Where a robot's casters show through its sides, two thin body panels meet above each opening. The joint and the raw edge need backing from inside. 400 pieces a year.

Datum: the opening's centreline, the floor, and the inner face of the panels.
- Panels: 2 mm steel sheet. They meet on the centreline, in a strip only 20 mm high.
- Opening: 250 mm wide, from the panels' lower edge at 40 mm up to 200 mm, with 15 mm upper corners. A caster swings out through it, so it must stay clear.
- A ledge crosses above, with its underside at 218 mm.
- Bumper screws sit 155 mm from the centreline on one side and 170 mm on the other, 52.5 mm high. Their heads are 9.5 mm across, on the inner face.
- The robot's frame lies 23 mm behind the datum face. On the nearer screw's side, from 145 mm off the centreline and from 60 mm above the floor, it comes to 8 mm.
- The edge gets kicked and bumped.

The weak spot is the 20 mm strip where two thin sheets meet. I back it with a one-piece arch that spans the joint and is welded to both panels, so the joint doesn't rely on its own short seam.

It is cut by laser from 6 mm S235, three times the panel's thickness, and leaves 17 mm to the frame behind. Its opening matches the panels': 250 mm wide with 15 mm corners, so the edge becomes 8 mm thick all round and nothing reaches into the caster's way.

The legs are 18 mm wide and end 143 mm from the centreline, short of where the frame comes close. The nearest screw head begins at 150 mm and its top is 57 mm up, below the frame, so a key still gets to it. The legs run down to the panels' lower edge, where kicks land.

Above the opening the arch is 15 mm high. It stops at 215 mm, 3 mm under the ledge. It is powder coated with the shell.

The part in FreeCAD (millimetres):

```python
"""Opening frame."""

import FreeCAD as App
import Part
from FreeCAD import Vector

GROUND_CLEARANCE = 40
SKIN = 2
SLOT_LOW = 220
OPENING_LENGTH = 250
OPENING_TOP = 200
OPENING_R = 15
OPENING_FRAME_T = 6
WING_TOP = SLOT_LOW - SKIN


def make_opening_frame():
    length = OPENING_LENGTH + 36
    frame = Part.makeBox(length, WING_TOP - 3 - GROUND_CLEARANCE, OPENING_FRAME_T,
                         Vector(-length / 2, GROUND_CLEARANCE, 0))
    opening = Part.makeBox(OPENING_LENGTH, 2 * OPENING_TOP, OPENING_FRAME_T + 2,
                           Vector(-OPENING_LENGTH / 2, -OPENING_TOP, -1))
    corners = [e for e in opening.Edges if abs(e.Vertexes[0].Z - e.Vertexes[1].Z) > 1]
    opening = opening.makeFillet(OPENING_R, corners)
    return frame.cut(opening)


result = make_opening_frame()
Part.show(result)
```
